An oven chamber is heated from its two side walls, and the sensing bulb of its thermostat or cut-out, 6 mm in diameter and 75 mm long, must feel the mean of both from a place over the middle of the ceiling. The part that carries the bulb there seats on 2 mm aluminium sheets that lie on the ceiling, and is held by M5 studs 129.5 mm to each side of the middle, whose places vary with the welded chamber; two further studs, 54.5 mm to each side, rise 12 mm above the ceiling and must stay clear. A spring clip holds the bulb down by M4 studs 19 mm to each side of it, stiffening hoops leave 85 mm of width, the place reaches 280 °C, and the yearly number is 1,200.

Heat has to reach the bulb from both corners equally, so I bridge the ceiling with one symmetrical strap. It is 2 mm aluminium 1050, nearly pure and a very good conductor, laser-cut, folded and left bare so that no coating hinders the heat.

The strap is 56 mm wide. Its feet, 38 mm long, lie flat on the sheets at the corners. Between them it rises 12 mm, which puts its underside 14 mm above the ceiling and 2 mm over the inner studs. The bulb thus takes its heat mainly from the strap and not from the ceiling below.

A slot of 5.4 × 76 mm beds the bulb. Being narrower than the bulb, it gives two lines of contact along it, and its ends stop the bulb within 0.5 mm each way. Two 4 mm holes take the clip's pressed-in studs.

The slots in the feet are 7.5 mm wide and let the studs stand 3 mm further in or out.

The part in build123d (millimetres):

```python
"""Bulb strap. Spans the chamber's ceiling from corner to corner, where the wall is at its mean temperature. A slot beds the bulb and stops it at both ends. z = 0 is the top of the aluminium sheets under the feet, 2 mm above the ceiling."""

from build123d import *

PX = (1, 0, 0)
PY = (0, 1, 0)
PZ = (0, 0, 1)
BORE = 304
WALL = 2.5
OUTER = BORE / 2 + WALL
SPREADER_T = 2
SPREADER_HOLE = 7.5
LEG_STUDS = (25, 100)
SPREADER_SLOT = 2
BULB_L = 75
BULB_SLOT = 5.4
BULB_PLAY = 1
STRAP_W, STRAP_FOOT, STRAP_RISE = 56, 38, 12
STRAP_TOP = STRAP_RISE + SPREADER_T
CLIP_PITCH = 38


def both(half, middle=0):
    return middle - half, middle + half


def outline(points):
    """A polygon; a third number rounds that corner."""
    with BuildSketch() as sketch:
        Polygon(*[p[:2] for p in points], align=None)
        for x, y, radius in (p for p in points if len(p) == 3):
            fillet(sketch.vertices().sort_by_distance((x, y, 0))[0], radius)
    return sketch.sketch


def rounded(width, height, radius, at=(0, 0)):
    return outline([(at[0] + u * width / 2, at[1] + v * height / 2, radius) for u, v in ((-1, -1), (1, -1), (1, 1), (-1, 1))])


def slot(start, end, width):
    with BuildSketch() as sketch:
        SlotCenterPoint((Vector(start) + Vector(end)) / 2, end, width)
    return sketch.sketch


def prism(sketch, axis, span, mode=Mode.ADD):
    """Extrudes a sketch over a span of X (sketched in y, z), Y (in x, z) or Z (in x, y)."""
    plane, way = {"X": (Plane.YZ, PX), "Y": (Plane.XZ, PY), "Z": (Plane.XY, PZ)}[axis]
    extrude(Pos(Vector(way) * min(span)) * (plane * sketch), amount=abs(span[1] - span[0]), dir=way, mode=mode)


def folded(line, t, bend=1):
    """The section of a sheet that lies to the left of a mould line, bent to an inside radius of so many thicknesses."""
    inside, outside = (bend * t,), (bend * t + t,)
    points = [Vector(p) for p in line]
    ways = [(b - a).normalized() for a, b in zip(points, points[1:])]
    near, far = [], []
    for point, a, b in zip(points, [ways[0], *ways], [*ways, ways[-1]]):
        across = point + Vector(-a.Y - b.Y, a.X + b.X) * (t / (1 + a.dot(b)))
        radii = ((), ()) if a is b else (outside, inside) if a.cross(b).Z > 0 else (inside, outside)
        near.append((point.X, point.Y, *radii[0]))
        far.append((across.X, across.Y, *radii[1]))
    return outline(near + far[::-1])


def rod(points, way, d, length, mode=Mode.ADD):
    with Locations(*[Plane(p, z_dir=way) for p in points]):
        Cylinder(d / 2, length, align=(Align.CENTER, Align.CENTER, Align.MIN), mode=mode)


def holes(points, way, d, depth):
    rod(points, way, d, depth, Mode.SUBTRACT)


def spreader_slot(start, end):
    return slot((0, start - SPREADER_SLOT), (0, end + SPREADER_SLOT), SPREADER_HOLE)


stud = OUTER - LEG_STUDS[0]
knee, end = both(STRAP_FOOT / 2, stud)
with BuildPart() as part:
    prism(folded([(-end, 0), (-knee, 0), (STRAP_RISE - knee, STRAP_RISE), (knee - STRAP_RISE, STRAP_RISE), (knee, 0), (end, 0)], SPREADER_T), "X", both(STRAP_W / 2))
    for y in both(stud):
        prism(spreader_slot(y, y), "Z", (0, SPREADER_T), Mode.SUBTRACT)
    prism(rounded(BULB_SLOT, BULB_L + BULB_PLAY, 1), "Z", (STRAP_RISE, STRAP_TOP), Mode.SUBTRACT)
    holes([(x, 0, STRAP_RISE) for x in both(CLIP_PITCH / 2)], PZ, 4, SPREADER_T)

result = part.part
```
